Closes the rear of a drone's battery bay and keeps it from swaying. Datum: middle of the rear rail's top face.

- Rail: 25.4 wide, 38.1 high. M5 bolts pass down through it at ±76.
- Bay sides: upright sheet wings whose rear faces lie 15.4 ahead. They have M4 threads at ±119, 61 and 81 down. The sides themselves are sheets 80 deep from front to back, and each also hangs from a side rail by an M5 bolt 94 ahead.
- Bay floor: a plate 191.7 down, with 4.5 mm holes at ±16, 36 ahead.
- Battery: its rear face is 17 ahead, and its underside over the floor's holes is 186 down.
- A radio aerial, 10 mm across, must hang behind the rail on the left, as seen from the front. Its jack has a 6.35 mm thread with a flat.
- Pack, pumps and bay weigh about 8.6 kg; a 3 g landing makes that 250 N, in any direction.
- Outdoors, with spray mist.
- 2,000 a year, with no press tools.

Everything it joins lies on three flat faces, so one laser-cut sheet with two bends does the job. I use 5052, 2.66 mm thick, which bends without cracking and is anodised.

The top flange lies on the rail, so a downward load hangs on metal and the two bolts only hold it there. The upright part lies against the rail's front face, between it and the wings, and passes 1.6 mm behind the battery. The lower bend puts a foot on the floor plate, 3 mm under the battery, so its M4 screws need button heads, which are 2.2 mm high.

A triangular window leaves two struts about 21 mm wide, which run from the foot out to the wings. A sideways 250 N at the floor then pulls one and pushes the other with about 330 N, or 6 MPa, where a plain strip would bend.

Fore and aft this sheet alone would fold, but the bay's sides are stiff that way. They hang from the side rails 80 mm ahead of the brace, so 250 N at the floor, 191 mm down, reaches it as about 600 N up or down, or 150 N on each wing screw. Upward, it lifts the flange against the two M5 bolts. It pulls 14 mm ahead of them and the flange bears on the rail about 10 mm behind them, so each bolt takes about 700 N, of the 5 kN that a stainless one holds.

On the left a tab 24 wide reaches out behind the rail. Its D-shaped hole, 28 mm behind the rail's middle, keeps the jack from turning and the aerial 10 mm clear of the rail.

The part in CadQuery (millimetres):

```python
"""Bay brace. Closes the battery's bay at the back. It ties the bay's sides to the rear rail, and its struts keep the floor plate from swaying.

The origin is the frame's centre, 170 ahead of the brief's datum and 19.05 below it. Y points to the rear and Z up; the left, as seen from the front, is -X.
"""

import cadquery as cq

ARM_HEIGHT = 360
CLEAR = {3: 3.4, 4: 4.5, 5: 5.5}  # ISO 273 clearance holes
FRAME = 170  # centre to rail centre
RAIL_W = 25.4
RAIL_H = 38.1
SPIGOT_BOLTS = (49, 94)  # bolts at each end of a rail, from where the rails' centre lines cross
MOUNT_AT = FRAME - SPIGOT_BOLTS[1]  # the inner bolts also hold the brace
SMA_D = 6.35
JACK_FLAT = 5.9
AERIAL_Y = 198
AERIAL_TAB = 24
SHEET, BEND_R = 2.66, 3  # 5052 sheet
CRADLE_FLOOR = -170
BRACE_Y, BRACE_STRUT, BRACE_SCREWS = 126, 22, ((-16, 134), (16, 134))
WING_X, WING_Z, WING_SCREW_X, WING_SCREW_Z = 127, (-150, -34), 119, (-42, -62)  # the rear edge of each side of the bay is bent out to a wing and screwed to the brace
SHELF_T = 3.42
SHELF_TOP, SHELF_UNDER = CRADLE_FLOOR - SHEET, CRADLE_FLOOR - SHEET - SHELF_T


def rounded_outline(corners):
    """A face from corners (x, y, radius)."""
    points = [c[:2] for c in corners]
    outline = cq.Sketch().polygon([*points, points[0]])
    for x, y, radius in corners:
        if radius:
            outline = outline.reset().vertices(cq.selectors.NearestToPointSelector((x, y, 0))).fillet(radius)
    return outline.reset()


def jack_hole():
    """For an SMA bulkhead jack, whose flat keeps it from turning."""
    return (
        cq.Sketch()
        .circle(SMA_D / 2 + 0.1)
        .push([(JACK_FLAT + 0.1, 0)])
        .rect(SMA_D, SMA_D, mode="s")
        .reset()
    )


def mirrored(corners):
    """Completes an outline of (x, y, radius) that is drawn for one side."""
    return [*corners, *[(-x, y, radius) for x, y, radius in corners[::-1]]]


FLANGE_END = FRAME + RAIL_W / 2
BRACE_BACK = FRAME - RAIL_W / 2
WING_SCREWS = [(side * WING_SCREW_X, z) for side in (-1, 1) for z in WING_SCREW_Z]

top, foot, shoulder, knee = MOUNT_AT + AERIAL_TAB / 2, BRACE_SCREWS[1][0] + 10, RAIL_H / 2 - 14, CRADLE_FLOOR + 14
hem, inner = WING_SCREW_Z[1] - 8, top - BRACE_STRUT
tab_end = AERIAL_Y + AERIAL_TAB / 2
section = [
    (BRACE_Y, SHELF_TOP, 0),
    (BRACE_BACK, SHELF_TOP, BEND_R + SHEET),
    (BRACE_BACK, RAIL_H / 2, BEND_R),
    (tab_end, RAIL_H / 2, 0),
    (tab_end, RAIL_H / 2 + SHEET, 0),
    (BRACE_BACK - SHEET, RAIL_H / 2 + SHEET, BEND_R + SHEET),
    (BRACE_BACK - SHEET, CRADLE_FLOOR, BEND_R),
    (BRACE_Y, CRADLE_FLOOR, 0),
]
outline = [(foot, SHELF_UNDER, 0), (foot, knee, 10), (inner - 6, hem, 10), (WING_X, hem, 4), (WING_X, WING_Z[1], 8), (top, shoulder, 10), (top, RAIL_H, 0)]
window = [(inner, shoulder - 8, 5), (-inner, shoulder - 8, 5), (0, knee, 8)]

brace = (
    cq.Workplane("YZ")
    .placeSketch(rounded_outline(section))
    .extrude(FRAME, both=True)
    .intersect(cq.Workplane("XZ").placeSketch(rounded_outline(mirrored(outline))).extrude(ARM_HEIGHT, both=True))
    .cut(cq.Workplane("XZ").placeSketch(rounded_outline(window)).extrude(ARM_HEIGHT, both=True))
)

# only the aerial's tab stands out behind the rail
behind = (
    cq.Workplane("XY", origin=(AERIAL_TAB - top, FLANGE_END, 0))
    .box(2 * top, FRAME, RAIL_H, centered=False)
    .edges("|Z")
    .fillet(4)
)
brace = brace.cut(behind).edges("|Z").edges(">Y").fillet(4)

mount_holes = (
    cq.Workplane("XY")
    .pushPoints([(MOUNT_AT, FRAME), (-MOUNT_AT, FRAME)])
    .circle(CLEAR[5] / 2)
    .extrude(ARM_HEIGHT, both=True)
)
floor_holes = cq.Workplane("XY").pushPoints(BRACE_SCREWS).circle(CLEAR[4] / 2).extrude(ARM_HEIGHT, both=True)
wing_holes = (
    cq.Workplane("XZ", origin=(0, BRACE_BACK, 0))
    .pushPoints(WING_SCREWS)
    .circle(CLEAR[4] / 2)
    .extrude(SHEET)
)
aerial_hole = cq.Workplane("XY", origin=(-MOUNT_AT, AERIAL_Y, 0)).placeSketch(jack_hole()).extrude(RAIL_H)

result = brace.cut(mount_holes).cut(floor_holes).cut(wing_holes).cut(aerial_hole)
```
